This sliding catch holds the foot of a relay on a 35 mm rail. It must snap in by hand, take up play and let go to a screwdriver used from below. Datum: lower edge of the housing's rail recess, and the rail's front face.
- Rail lip: 1 mm thick, its edge 0 to 0.4 mm above datum.
- Housing side walls 15.3 mm apart; rear guides 4.25 mm behind the rail face; pocket open to 1.8 mm in front of it. Above the pocket the housing reaches up to 0.45 mm behind the rail face, and at the pocket's floor up to 1.85 mm.
- Upper stop 1.25 mm below datum; ribs for the lower stop 5.26 mm below.
- Coil spring, 3.4 mm diameter, 0.15 mm behind the rail face: base 14.86 mm below datum, 12 mm long when fitted, pushing up with 7 to 12.5 N.
- The housing ends 27.3 mm below datum and 5.5 mm behind the rail face.
- A pull on the wiring puts 55 N on the catch.
- -20 to 60 °C; 200,000 a year.

The catch slides under load for years, so I choose acetal for its low friction and toughness. All its features lie front to back, which suits a two-plate injection mould.

It is a 15 mm wide slide whose tip rises 2 mm above the recess edge. The tip's rear slopes, so the lip pushes the slide down as the relay is pressed on. Its front is a 19° wedge that draws the foot tight and takes up the play. Pulled with 55 N, the wedge would slip without friction; it needs a coefficient of about 0.1, to be tested.

A lug in the pocket takes the spring's push. It also meets both stops, giving 2.4 mm of travel, which drops the tip 0.4 mm below the recess edge. A 5 x 2.5 mm eye near the lower end takes the screwdriver. Off the rail, nothing projects below the housing; on it, the slide stands out by about 1 mm.

The part in FreeCAD (millimetres):

```python
"""Rail latch. The rail's lower lip rides over the ramp, and the wedge behind it draws the foot tight; a screwdriver in the eye frees it.
z = 0 is the housing's lower end, 27.3 below the brief's datum; y = 0 is the rail's front face, and +y points to the rear."""

import math

import FreeCAD as App
import Part
from FreeCAD import Vector

WIDTH, HEIGHT, WALL, DRAFT, PLAY, EDGE = 17.5, 90, 1.1, 0.5, 0.1, 0.3
SIDE, MID = WIDTH / 2, HEIGHT / 2
INNER = SIDE - WALL
BACK = 5.5
RECESS = 35.4
LIP = 1.15
RAIL_LO = MID - RECESS / 2
LATCH_FRONT = 2
LATCH_BACK = 4.1
CATCH = 2
EYE_W = 5
EYE_H = 2.5
EYE_Z = 3.2
WEDGE_Y = 0.55
POCKET = -1.8
STOP_Z = RAIL_LO - WALL - 0.15
COIL_L = 12
COIL_Z = 12.44


def outline(x, *points):
    """A polygon where it is drawn, anticlockwise."""
    corners = [Vector(x, y, z) for y, z in points]
    return Part.Face(Part.makePolygon(corners + corners[:1]))


def drafted(x0, x1, z0, z1, y, amount, angle=DRAFT):
    """Extrudes a rectangle from y towards -y with its walls leaning inward, to leave the mould"""
    lean = amount * math.tan(math.radians(angle))
    return Part.makeWedge(x0 + lean, y - amount, z0 + lean, z0, x0,
                          x1 - lean, y, z1 - lean, z1, x1)


nose, lug = LIP + PLAY, COIL_Z + COIL_L
half = INNER - 0.15
profile = outline(-half,
                  (LATCH_BACK, 0), (LATCH_BACK, RAIL_LO), (nose + 0.4, RAIL_LO + CATCH), (nose, RAIL_LO + CATCH),
                  (WEDGE_Y, RAIL_LO), (WEDGE_Y, lug + 1), (LATCH_FRONT, lug + 1), (LATCH_FRONT, 0))
latch = profile.extrude(Vector(2 * half, 0, 0))
latch = latch.fuse(drafted(0.2 - INNER, INNER - 0.2, lug, STOP_Z, LATCH_FRONT, LATCH_FRONT - POCKET - EDGE))
eye = Part.makeBox(EYE_W, BACK, EYE_H, Vector(-EYE_W / 2, LATCH_FRONT - BACK / 2, EYE_Z - EYE_H / 2))
latch = latch.cut(eye).removeSplitter()

result = latch
Part.show(result)
```
